In an underwater gripper, a bronze nut travels between two plastic cheeks 22 mm apart, and this piece ties the cheeks together at their tips and stops the nut when the fingers are wide open. From the plane where the nut must stop, the cheeks run on 20 mm, 34 mm wide, each with two M3 clearance holes on its centreline at 4 and 13 mm; the spindle's end stays 1 mm short of the plane. At its peak of 1.4 Nm, and a friction of 0.15 in the M8 spindle's thread, the motor can drive the nut against it with 1690 N, in sea water and silt, and 24 are needed a year.

A plain block answers both jobs: 22 mm thick to fill the gap, 34 mm wide and 20 mm high to end flush with the cheeks. Its flat underside is the stop. Some 480 mm² of the nut lands on it, so 1690 N makes only 3.5 MPa.

Four M3 screws, two from each side, pass that push on to the cheeks at 423 N each. That is 22 MPa on the 6.5 mm of thread that an M3 x 10 screw fills, and 40 MPa on the 3.5 mm of cheek under its head; acetal yields at some 65. The threads are 8.5 mm deep, and the opposing holes still leave solid material between them.

Acetal is quiet and kind to the bronze, takes up little water and holds a thread well enough for this load. It is milled from bar. The two outer corners are rounded 4 mm, because whatever the fingers hold may rest against them.

The model, in FreeCAD:

```python
"""Palm. Ties the cheeks together, and stops the nut when the fingers are wide open.
z runs toward the fingertips from the gripper's mounting face; the nut stops at z = 108 (PALM_FROM). x runs across the gap between the cheeks."""

import FreeCAD as App
import Part
from FreeCAD import Vector

GRIP_SLOT = 22
PALM_FROM = 108
PALM_TO = 128
PALM_W = 34
PALM_SCREWS = (112, 121)
PITCH = {2: 0.4, 2.5: 0.45, 3: 0.5, 4: 0.7, 5: 0.8, 6: 1, 8: 1.25, 10: 1.5, 14: 1.5}  # coarse, but for M14, which is fine


def tapped(at, along, m, deep):
    r = round(m - PITCH[m], 2) / 2
    runout = 1.6 * PITCH[m]
    thread = Part.makeCylinder(m / 2, deep, at, along)
    drill = Part.makeCylinder(r, runout, at + along * deep, along)
    tip = Part.makeCone(r, 0, 0.6 * r, at + along * (deep + runout), along)
    return thread.fuse([drill, tip])


blank = Part.makeBox(GRIP_SLOT, PALM_W, PALM_TO - PALM_FROM, Vector(-GRIP_SLOT / 2, -PALM_W / 2, PALM_FROM))
corners = [
    e for e in blank.Edges
    if abs(e.CenterOfMass.z - PALM_TO) < 1e-6 and abs(abs(e.CenterOfMass.y) - PALM_W / 2) < 1e-6
]
blank = blank.makeFillet(4, corners)

holes = [tapped(Vector(way * GRIP_SLOT / 2, 0, z), Vector(-way, 0, 0), 3, 8.5) for way in (-1, 1) for z in PALM_SCREWS]

result = blank.cut(holes)
Part.show(result)
```
